This gear is the last in the drive of a robot's sweeping roller. The roller is pushed into it by hand and must come out again for cleaning.

Distances are from the gear case's mounting face; plus is into the case.
- Driving gear: module 0.7, 26 teeth, at 2.2 to 7.6 mm, centres 18.9 mm apart. Ratio 28:26.
- On the driving gear's shaft: a larger wheel, at 7.6 to 10.6 mm, whose teeth pass 3.6 mm from this gear's axis.
- Sealed ball bearing 12 × 18 × 4 mm in the case, from −2.2 to 1.8 mm.
- Cover: inner face at 12.8 mm, 1.8 mm thick, with a 4.2 mm hole on the axis.
- Roller: a square peg, 6 mm wide, whose end reaches −0.8 mm; its collar stops at −7.5 mm.
- 1,200 rpm; 0.055 N·m rated, 0.12 peak.
- Dirt outside, light grease inside.
- 100,000 a year.

I combine gear, shaft and socket in one acetal moulding, which slides well in the cover and needs no joint that could slip. The ratio and centres give 28 teeth. At the peak they carry 120 / 9.8 = 12 N over a 5 mm face, about 10 MPa.

The socket tube passes through the bearing and ends at −6.5 mm, 1 mm short of the roller's collar. A band 12.04 mm across grips the inner ring, and a 13.4 mm flange stops against it. Beyond the band the tube tapers, so the bearing goes on easily.

The square hole is 6.2 mm at its mouth with a wide lead-in, because the user cannot see it. About 5 mm of the peg bear in it.

At the other end a 4 mm journal runs in the cover, and a 6 mm shoulder leaves 0.2 mm of end play. A hole along the journal thins the walls there to 1 to 2 mm. The toothed body, though, would be about 5 mm thick if it were solid, too much for acetal beside such walls: it would shrink unevenly, leave voids and pull the teeth out of round. So the face toward the cover has a ring groove, from 10 to 13.8 mm across and 2.5 mm deep, which leaves a 2 mm rim under the teeth and a 2.5 mm web. The thickest spot is then about 3.5 mm, where the tube meets the web.

CAD program (build123d, mm):

```python
"""Roller gear."""

from math import acos, cos, degrees, pi, radians, sin, tan
from build123d import *

CUT = Mode.SUBTRACT
STANDING = (Align.CENTER, Align.CENTER, Align.MIN)
DRAFT = 0.6
LEAST_DRAFT = 0.52
CASE_WALL = 1.8


def polar(r, angle, about=(0, 0)):
    return about[0] + r * cos(radians(angle)), about[1] + r * sin(radians(angle))


SHIFT = 0.35
ROLLER_STAGES = ((0.5, 11, 60), (0.7, 26, 28))
PEG = 6
GEARBOX_DEPTH = 12.8
SOCKET_D = 12
SOCKET_L = 6.5


def prism(outline, z0, z1, mode=Mode.ADD, draft=DRAFT):
    """The outline at z0, narrowing by the draft toward z1."""
    height, solids = abs(z1 - z0), []
    for face in outline.faces():
        face = face if face.normal_at().Z > 0 else -face
        solid = Solid.extrude_taper(face, (0, 0, height), draft) if draft else Solid.extrude(face, (0, 0, height))
        solids.append(Pos(0, 0, z0) * (solid if z1 > z0 else solid.mirror(Plane.XY)))
    add(solids, mode=mode)


def rectangle(xs, ys, r=0):
    with BuildSketch() as s:
        with Locations((sum(xs) / 2, sum(ys) / 2)):
            size = abs(xs[1] - xs[0]), abs(ys[1] - ys[0])
            RectangleRounded(*size, r) if r else Rectangle(*size)
    return s.sketch


def boss(spots, d, root, tip, mode=Mode.ADD, draft=DRAFT):
    """Round posts, d across at the tip."""
    height = abs(tip - root)
    wide = d / 2 + height * tan(radians(draft)) * (height > 3)
    with Locations(*[(*spot[:2], min(root, tip)) for spot in spots]):
        if wide == d / 2:
            Cylinder(d / 2, height, align=STANDING, mode=mode)
        else:
            Cone(*((wide, d / 2) if tip > root else (d / 2, wide)), height, align=STANDING, mode=mode)


def rod(spots, d, z0, z1):
    boss(spots, d, z0, z1, draft=0)


def cored(spots, d, mouth, end):
    """Drafted holes, d across at their inner end."""
    boss(spots, d, mouth, end, CUT)


def polygon(points, r=0):
    area = sum(a[0] * b[1] - a[1] * b[0] for a, b in zip(points, [*points[1:], points[0]]))
    with BuildSketch() as s:
        Polygon(*(points if area > 0 else points[::-1]), align=None)
        if r:
            fillet(s.vertices(), r)
    return s.sketch


def turned(profile, mode=Mode.ADD, start=0, arc=360):
    """A profile of (r, z) revolved about z."""
    revolve(Rot(0, 0, start) * Plane.XZ.location * polygon(profile), Axis.Z, arc, mode=mode)


def centred(length, width, r=0):
    return rectangle((-length / 2, length / 2), (-width / 2, width / 2), r)


def backlash(module):
    return 0.16 * module


def teeth(stage, wheel):
    """The involute outline of a stage's pinion or wheel, with a tooth on +x. Small pinions are shifted out, their wheels in."""
    module, count = stage[0], stage[2 if wheel else 1]
    shift = 0 if stage[1] >= 17 else -SHIFT if wheel else SHIFT
    pitch, pressure = module * count / 2, radians(20)
    base, root, tip = pitch * cos(pressure), pitch + module * (shift - 1.25), pitch + module * (shift + 1)
    thick = module * (pi / 2 + 2 * shift * tan(pressure)) - backlash(module) / 2
    half = lambda r: degrees(thick / (2 * pitch) + tan(pressure) - pressure - tan(acos(min(base / r, 1))) + acos(min(base / r, 1)))
    radii, edges = (root, (max(root, base) + tip) / 2, tip), []
    for k in range(count):
        rise, fall = ([polar(r, 360 * k / count + way * half(r)) for r in radii] for way in (-1, 1))
        edges += [Edge.make_three_point_arc(*rise), Edge.make_line(rise[2], fall[2]), Edge.make_three_point_arc(*fall[::-1]),
                  Edge.make_line(fall[0], polar(root, 360 * (k + 1) / count - half(root)))]
    return Face(Wire(edges))


O = [(0, 0)]

with BuildPart() as p:
    prism(teeth(ROLLER_STAGES[1], True), 2.2, 7.2, draft=0)
    turned([(5, 7.2), (5.1, 4.7), (6.8, 4.7), (6.9, 7.2)], CUT)  # ring groove, against voids and teeth out of round
    rod(O, SOCKET_D + 1.4, CASE_WALL, 2.2)
    rod(O, SOCKET_D + 0.04, CASE_WALL - 2.4, CASE_WALL)
    boss(O, SOCKET_D - 0.3, CASE_WALL, -SOCKET_L, draft=1)
    boss(O, 6, 7, GEARBOX_DEPTH - 0.2)
    rod(O, 4, 7, GEARBOX_DEPTH + CASE_WALL)
    prism(centred(PEG + 0.2, PEG + 0.2), -SOCKET_L, 4, CUT, LEAST_DRAFT)
    prism(centred(PEG + 0.8, PEG + 0.8), -SOCKET_L, 0.4 - SOCKET_L, CUT, 45)
    cored(O, 1.6, GEARBOX_DEPTH + CASE_WALL, 6)

result = p.part
```
